- Four identical uprights join two steel decks in an indoor robot, 707 mm apart face to face. 800 are needed a year.
- They stand at x = ±120, y = ±180 mm. One M8 screw through each deck meets the post's centre.
- Things bolt to the post's sides with M6 screws, on faces 15 mm from its centre. Heights from the lower end: a lift plate at 282, 482 and 682 mm; equipment panels at 312 and 552 mm, on the next face; a bracket at 206 mm.
- The lift plate's height is set elsewhere, so its screws must find their place when it is fitted.
- A 110 N push on the robot acts 816 mm above the lower deck.
- Technicians take panels off and refit them.

Fixings on several faces, some of which must find their own height, point to a slotted profile. A plain tube would need a drilled and threaded insert at every point, and the lift plate would then fight its holes. I saw 30 × 30 mm aluminium profile to 707 mm. Its slots open 8.2 mm wide between 2.2 mm lips and take M6 sliding nuts anywhere along all four sides, so one post serves all four corners. The nuts must be the kind with a spring ball, and go in before the top deck: a plain one would drop down the upright slot when a technician takes a panel off, and the decks close both ends.

The core is already hollow, 6.8 mm across, which suits an M8 thread. Both ends are tapped 26 mm deep, and nothing else is machined.

Taken across the 240 mm spacing, the push gives 110 × 816 / (2 × 240) = 187 N of pull or thrust per post, which is little for an M8 thread of this depth.

The model, in FreeCAD:

```python
"""Frame post."""

import FreeCAD as App
import Part
from FreeCAD import Vector

BODY_Z = 311
POST, POST_SLOT, POST_LIP, POST_CORE, POST_THREAD = 30, 8.2, 2.2, 6.8, 26  # 30 x 30 profile, 8 mm slot
DECK_T = 4
LINER_T = 3
LOWER_DECK_Z = BODY_Z + LINER_T
TOP_DECK_Z = 1025
FRAME_Z = LOWER_DECK_Z + DECK_T


def post_outline():
    """Section of the slotted profile."""
    face, lip, mouth = POST / 2, POST / 2 - POST_LIP, POST_SLOT / 2
    slot = [(face - 1, face), (mouth, face), (mouth, lip), (8.25, lip), (8.25, 10.5), (3.75, 6)]
    side = slot + [(-x, y) for x, y in reversed(slot)]
    return [Vector(x * c - y * s, x * s + y * c, 0) for c, s in ((1, 0), (0, 1), (-1, 0), (0, -1)) for x, y in side]


length = TOP_DECK_Z - FRAME_Z

outline = post_outline()
profile = Part.Face(Part.makePolygon(outline + outline[:1])).extrude(Vector(0, 0, length))
profile = profile.cut(Part.makeCylinder(POST_CORE / 2, length))
for z in (length - POST_THREAD, 0):
    profile = profile.cut(Part.makeCylinder(8 / 2, POST_THREAD, Vector(0, 0, z)))

result = profile
Part.show(result)
```
